The 250 W motor of a bench pump needs a housing that lines up its stator with both end shields. All distances start at the pump-side end.

- End shields: spigots of 123.14 mm, 4 mm long, with shoulders 147 mm apart. Four tie bolts inside pull the shields together.
- Stator core: 123.08 mm outside, 40 mm long, starting at 58 mm. It enters from the fan end and must neither turn nor shift.
- The rotor runs 0.35 mm from the stator, so the three seats must share one axis.
- A sheet foot and a terminal-box seat are welded to the outside. Both are formed to a 127 mm cylinder.
- The winding's leads leave through a 12 mm hole at 114 mm, 19° above the horizontal, on the left seen from the pump.
- The foot carries the complete pump, about 10 kg.
- Motor heat leaves through the wall into air blown along it.
- Acid fumes and splashes.
- 6,000 a year.

A 0.35 mm air gap leaves little room for error between stator and bearings. The housing is a plain tube, so it is blanked from 2.5 mm steel sheet, rolled and seam-welded. This needs no casting die, and a thin steel wall passes the heat on. Paint protects it from the fumes.

Welding on the foot and the box seat pulls the tube out of round. The seats are therefore bored only afterwards, on one axis.

Both mouths are 123.2 mm, which gives the spigots 0.06 mm of play. The core slides freely through the rear mouth and is then pressed into a 123 mm bore over its 40 mm. It is 0.08 mm tight, and stresses the wall by at most 0.08 / 123 × 205,000 = 133 MPa. No screw is needed to hold it.

Ahead of the core the sheet stays as rolled, 122 mm inside. That leaves a step 0.5 mm high, against which the core stops at 58 mm. The wall is still 1.9 mm at its thinnest.

The part in OpenSCAD (millimetres):

```openscad
// Frame. The stator slides in from the fan end, and is pressed home against a step.

$fn = 360;

FRAME_X = 181;
FRAME_END_X = 328;
FRAME_R = 63.5;
FRAME_BORE_R = 61.5;
FRAME_SHEET = 2.5;
FRAME_MOUTH_R = 61.6;
SPIGOT_L = 4;
CORE_X = 239;
CORE_L = 40;
BOX_X = 295;
BOX_ANGLE = 19;
LEAD_HOLE = 12;

length = FRAME_END_X - FRAME_X;
stop = CORE_X - FRAME_X;
raw = FRAME_R - FRAME_SHEET;
mouth = FRAME_MOUTH_R;

// Places children on a plane that looks outward from the axis.
module radial(r, angle, z) {
    rotate([0, 0, angle])
        translate([r, 0, z])
            rotate([0, 90, 0])
                children();
}

// A body about z, from its half section (r, z).
module turned(corners) {
    rotate_extrude()
        polygon(corners);
}

module frame() {
    difference() {
        turned([
            [mouth, 0], [FRAME_R, 0], [FRAME_R, length], [mouth, length],
            [mouth, stop + CORE_L], [FRAME_BORE_R, stop + CORE_L],
            [FRAME_BORE_R, stop], [raw, stop],
            [raw, SPIGOT_L + 1], [mouth, SPIGOT_L + 1]
        ]);
        radial(FRAME_R, BOX_ANGLE, BOX_X - FRAME_X)
            cylinder(h = 10, r = LEAD_HOLE / 2, center = true);
    }
}

frame();
```
